- Main shell of a wiring box on the side of a valve drive. It covers six thin switch wires and holds their connector.
- Datum: the drive's axis and the front end of its cylinder.
- Below it: the cylinder's face, 38.5 mm from the axis, and in front of that a frame plate, 50 mm from the axis, starting 1 mm ahead of the datum.
- Connector: 20 mm threaded shell with a flat 9.3 mm from its centre, placed 26 mm ahead of the datum. It stands 13 mm out from the panel's inner face and 13.5 mm in.
- Its plug needs 28 mm beyond the shell, and all must stay within 120 mm of the axis.
- One switch, reaching 39.2 mm behind the datum, lies under the box. The wires have slack, so the box can be lifted off.
- Two end plates, 66 mm wide, fit between the walls and carry the fixing tabs.
- Drive thickness 70 mm; 10 to 60 °C; 600 a year.

Nothing loads this cover except the connector, so 1 mm sheet is enough. It is laser cut and bent into a U, which needs no tool of its own at 600 a year. 5052 takes the 1 mm inside bends without cracking and can be tack welded to the end plates.

The plug fixes the height. From the 120 mm limit, 28 mm for the plug and 12 mm of protruding shell leave the outer face at 80 mm from the axis. Over the frame plate that gives 29 mm inside, of which 15.5 mm remain behind the connector for bending the wires.

The walls are 41.2 mm high over the cylinder and step up to 29.7 mm over the plate. They end 0.3 mm short of both faces, so the box rests on its tabs and does not rock on the walls.

The channel is 140 mm long: 44 mm behind the datum to cover the switch, and 96 mm ahead for connector and slack. At 68 mm wide it stays inside the drive's thickness. A flat in the 20.2 mm hole stops the connector turning when its nut is tightened.

The model, in build123d:

```python
"""Box channel.

The origin is the middle of the outer face, on the connector's centre: 80 mm from the drive's axis and 26 mm ahead of the cylinder's front end.
X points to the front, Z away from the drive. Names that end in _X are stations along the drive, from its flange, 154 mm ahead of the cylinder's front end.
"""

from build123d import *

THICK = 70  # flange, frame and cylinder alike
FRAME_GAP = 70
SIDE_T = 15
SIDE_Y = FRAME_GAP / 2 + SIDE_T
CYL_X = -261
CYL_L = 107
CYL_W = 77
HEAD_X = CYL_X + CYL_L
BOX_X = -128
BOX_L = 140
BOX_W = 68
BOX_TOP = 80
BOX_T = 1
BOX_DROPS = {-1: BOX_TOP - CYL_W / 2, 1: BOX_TOP - SIDE_Y}  # to the cylinder, to the side plate
BOX_GAP = 0.3
BEND_R = 1
BOX_CORNER = 1
SOCKET_HOLE = 20.2
SOCKET_FLAT = 0.7  # keys the connector in its hole
CUT = Mode.SUBTRACT

y, mid, foot = (BOX_W - BOX_T) / 2, BOX_T / 2, BOX_GAP - BOX_DROPS[-1]
with BuildPart() as box:
    with BuildSketch(Plane.YZ):
        with BuildLine():
            FilletPolyline((-y, foot), (-y, -mid), (y, -mid), (y, foot), radius=BEND_R + mid)
        trace(line_width=BOX_T)
    extrude(amount=BOX_L / 2, both=True)
    with Locations((HEAD_X - BOX_X, 0, BOX_GAP - BOX_DROPS[1])):  # the walls step over the side plate
        Box(BOX_L, THICK, SIDE_T, align=(Align.MIN, Align.CENTER, Align.MAX), mode=CUT)
    chamfer(box.edges().filter_by(Axis.Y).group_by(Axis.Z)[0].group_by(Axis.X)[-1], BOX_CORNER)
    with BuildSketch():
        Circle(SOCKET_HOLE / 2)
        split(bisect_by=Plane.XZ.offset(SOCKET_FLAT - SOCKET_HOLE / 2))
    extrude(amount=-BOX_T, mode=CUT)

result = box.part
```
